In a pin tester, this block enters a connector and gauges twelve pins while each is checked electrically for shorts. The connector's shroud is 37 x 17 inside and 15 deep; its 1 mm pins stand 8 high in two rows of six at 5.08 pitch. Each pin meets a hardened bush, 4 mm outside (n6), 1.6 bore and 6 long, with a 2.5 mm switching probe behind it that closes at 3.5 mm of travel; its free tip sits 1 mm inside the bush. Pin height is judged from the shroud's rim. The block hangs on two sleeves 32 mm either side of centre, with 16 mm flanges over 7 mm necks 6.1 long and a 16 mm washer under each neck, and must shift 1 mm sideways to find the shroud. A soft foam ring round each neck, 13 mm outside and 6 long, brings it back to the middle. Springs press it with up to 34 N. A circuit board is screwed on top, with holes at (±16, ±14). The hall is at 15 to 35 °C; ten a year.

The pins are tested against each other, so the block must insulate. I mill it from acetal, with the nose and all the bush and probe seats in one set-up.

The nose is 36.8 x 16.8, which leaves 0.1 play a side, and its tip tapers at 30 degrees over 2 mm. That catches a shroud 1.2 mm off centre, more than the 1 mm of float. It is 12 long, so when the flange lands on the rim a full pin enters by 5 mm: 1 of free bush, then 4 of probe travel.

The bush seats are reamed to 3.97. An n6 bush is then 0.026 to 0.046 tight and still grips when the acetal is warm. About 1.1 mm of wall remains between seats.

The flange is 88 x 40 x 14. Its two sleeve pockets are 18 mm across, 1 mm clear all round, over a web 6 thick that slides on the necks with 0.1 to spare. Four M3 threads hold the board.

CAD program (CadQuery, mm):

```python
"""Probe block."""

import cadquery as cq

SIDES = (-1, 1)
SHROUD = (37, 17, 15)
PIN_PITCH = 5.08
PINS = [((i - 2.5) * PIN_PITCH, s * PIN_PITCH / 2) for i in range(6) for s in SIDES]
GAUGE_BUSH_D = 4
GAUGE_BUSH_L = 6
BUSH_PRESS = 0.03  # the bought bush is n6, so its seat takes an undersize reamer and still grips when the acetal is warm
GAUGE_SEAT_D = GAUGE_BUSH_D - BUSH_PRESS
NOSE_PLAY, LEAD_IN, LEAD_IN_ANGLE = 0.1, 2, 30  # the shroud centres the nose
PROBE_FLANGE, PROBE_NOSE = (88, 40, 14), (SHROUD[0] - 2 * NOSE_PLAY, SHROUD[1] - 2 * NOSE_PLAY, 12)
PROBE_D = 2.5
SIDE_FLOAT = 1
FLOAT_X = 32
FLOAT_WEB = 6
FLOAT_HOLE = 13
SLEEVE_D = 16
BOARD_SCREWS = [(s * 16, t * 14) for s in SIDES for t in SIDES]

flange, floats = PROBE_FLANGE[2], [(s * FLOAT_X, 0) for s in SIDES]
nose = cq.Sketch().rect(PROBE_NOSE[0], PROBE_NOSE[1]).vertices().fillet(3)

gauge = (
    cq.Workplane("XY", origin=(0, 0, -flange))
    .box(*PROBE_FLANGE, centered=(True, True, False))
    .edges("|Z")
    .fillet(4)
    .faces("<Z")
    .workplane()
    .placeSketch(nose)
    .extrude(PROBE_NOSE[2] - LEAD_IN)
    .faces("<Z")
    .workplane()
    .placeSketch(nose)
    .extrude(LEAD_IN, taper=LEAD_IN_ANGLE)
)
gauge = (
    gauge.faces(">Z")
    .workplane()
    .pushPoints(floats)
    .cboreHole(FLOAT_HOLE, SLEEVE_D + 2 * SIDE_FLOAT, flange - FLOAT_WEB)
    .faces(">Z")
    .workplane()
    .pushPoints(BOARD_SCREWS)
    .hole(3)
    .faces("<Z")
    .workplane()
    .pushPoints(PINS)
    .cboreHole(PROBE_D, GAUGE_SEAT_D, GAUGE_BUSH_L)
)

result = gauge
```
